- Inside a fire nozzle, this part holds the central stem that carries the baffle, and lets 80 L/s of water past.
- Datum: a shoulder in the barrel at z = 0, water flowing toward +z.
- Barrel: 76 mm bore from z = −30 to 0, then 72 mm; open from upstream.
- Stem: M12 tail, with an 18 mm collar that bears at z = 0. Its tail ends at z = −45, and a lock nut, 18 mm across flats and 14.4 mm high, goes on from there.
- The nozzle's own outlet is 2,250 mm² at its narrowest and must stay the tightest place.
- At 16 bar the baffle pulls the stem toward +z with up to 7.6 kN.
- Always wet; 300 a year.

The pull runs toward the barrel's shoulder, so the water itself keeps this piece seated. A press fit, 76.09 mm in 76 mm, is enough to hold it when dry.

A 22 mm hub with a 12.1 mm hole takes the stem, and its 30 mm length fills the space between collar and nut. Three vanes, 4 mm thick, join it to a rim of 2.5 mm. They shear at 7,600/(3 × 4 × 30) = 21 MPa, low for 6061-T6. Long, thin vanes also guide the flow straight before it reaches the baffle.

The three windows pass about 3,200 mm², some 40% more than the outlet, so the outlet still sets the flow. Their corners have 5.5 mm radii, which a cutter can mill through the full length. The disc is turned from bar, milled and hard anodised against wear by the fast water.

CAD program (FreeCAD, mm):

```python
"""Stem support. The barrel's shoulder, z = 0 in the brief, lies at z = 306 here; water flows toward +z in both."""

import FreeCAD as App
import Part
from FreeCAD import Vector

SUPPORT_R = 38
SUPPORT_Z = 276
SUPPORT_END = 306
STEM_THREAD = 12

BASE = Vector(0, 0, SUPPORT_Z)
HEIGHT = SUPPORT_END - SUPPORT_Z


def turned():
    """A plain turned piece with the edges of its outside and its bore broken."""
    piece = Part.makeCylinder(SUPPORT_R + 0.045, HEIGHT, BASE)
    rims = [e for e in piece.Edges if isinstance(e.Curve, Part.Circle)]
    piece = piece.makeChamfer(0.8, rims)

    piece = piece.cut(Part.makeCylinder(STEM_THREAD / 2 + 0.05, HEIGHT, BASE))
    rims = [e for e in piece.Edges if isinstance(e.Curve, Part.Circle) and e.Curve.Radius < STEM_THREAD]
    return piece.makeChamfer(0.5, rims)


def support_windows():
    """Three water passages between the vanes."""
    ring = Part.makeCylinder(SUPPORT_R - 2.5, HEIGHT, BASE).cut(Part.makeCylinder(11, HEIGHT, BASE))
    for i in range(3):
        vane = Part.makeBox(SUPPORT_R, 4, HEIGHT, Vector(0, -2, SUPPORT_Z))
        ring = ring.cut(vane.rotated(Vector(0, 0, 0), Vector(0, 0, 1), i * 120))

    windows = []
    for window in ring.Solids:
        corners = [e for e in window.Edges if e.BoundBox.ZLength > HEIGHT / 2]
        windows.append(window.makeFillet(5.5, corners))
    return windows


support = turned()
for window in support_windows():
    support = support.cut(window)

result = support
Part.show(result)
```
